A hollow push rod has to be joined to a tool plate, so that the plate can be taken off and put back.

- Rod end: Ø30 outside, threaded M22 × 1.5 inside, 28 mm deep.
- Tool plate: Ø17 hole. The nut's seat is 4.5 mm above the plate's rear face, in a pocket Ø34, and the front face is at 20 mm. Nothing may stand beyond it.
- Nut: M16 × 1.5, 14.8 mm high.
- Retracted, the tool plate stops 16 mm from the plate behind it. A spanner must reach this piece there to turn the rod.
- Load: 4.5 kN push and pull, with 3.8 N m of torque that may not loosen it.
- Workshop air, light damp. 500 a year.

Two threads and a shoulder between them make a turned part, in C45 with zinc plating against damp.

The rear thread, M22 × 1.5, goes 26 mm into the rod's 28 mm, so the collar seats before the thread bottoms. Thread lock there resists the 3.8 N m. The collar is Ø29, just inside the Ø30 rod, and 10 mm long. It takes the push on the plate's rear face and carries two spanner flats 24 mm apart, which fit in the 16 mm gap.

The front thread is M16 × 1.5 and stands 19.5 mm out, 0.5 mm short of the tool face. Its 3 mm undercut lies within the 4.5 mm of plate under the nut, so the nut starts on full thread; only its last 0.8 mm lies over the stud's end chamfer.

The undercut is the weakest section: Ø13.7, or 147 mm². A pull of 4.5 kN makes 31 MPa there.

CAD program (CadQuery, mm):

```python
"""Rod end stud. z = 0 is the collar's face on the rod's end; the tool plate's rear face lies at z = 10."""

import math
import cadquery as cq

BREAK = 0.3
UNDERCUT_W = 3
UNDERCUT = 2.3
STUD_THREAD = 22
STUD_IN = 26
COLLAR_D = 29
COLLAR_L = 10
COLLAR_FLATS = 24
END_THREAD = 16
END_L = 19.5


def section(outline):
    """Half section through the axis, from (diameter, z) corners."""
    return cq.Workplane("XZ").polyline([(d / 2, z) for d, z in outline]).close()


def threaded_end(d, shoulder, end):
    """Outline of a fine thread from its undercut at the shoulder to its chamfered end."""
    way = math.copysign(1, end - shoulder)
    return [(d - UNDERCUT, shoulder), (d - UNDERCUT, shoulder + way * UNDERCUT_W), (d, shoulder + way * UNDERCUT_W), (d, end - way), (d - 2, end)]


stud = section([
    (0, -STUD_IN),
    *threaded_end(STUD_THREAD, 0, -STUD_IN)[::-1],
    (COLLAR_D - 2 * BREAK, 0),
    (COLLAR_D, BREAK),
    (COLLAR_D, COLLAR_L - BREAK),
    (COLLAR_D - 2 * BREAK, COLLAR_L),
    *threaded_end(END_THREAD, COLLAR_L, COLLAR_L + END_L),
    (0, COLLAR_L + END_L),
]).revolve(360, (0, 0, 0), (0, 1, 0))

# spanner flats
flats = (
    cq.Workplane("XY")
    .pushPoints([(-(COLLAR_FLATS + COLLAR_D) / 2, 0), ((COLLAR_FLATS + COLLAR_D) / 2, 0)])
    .rect(COLLAR_D, 2 * COLLAR_D)
    .extrude(COLLAR_L)
)

result = stud.cut(flats)
```
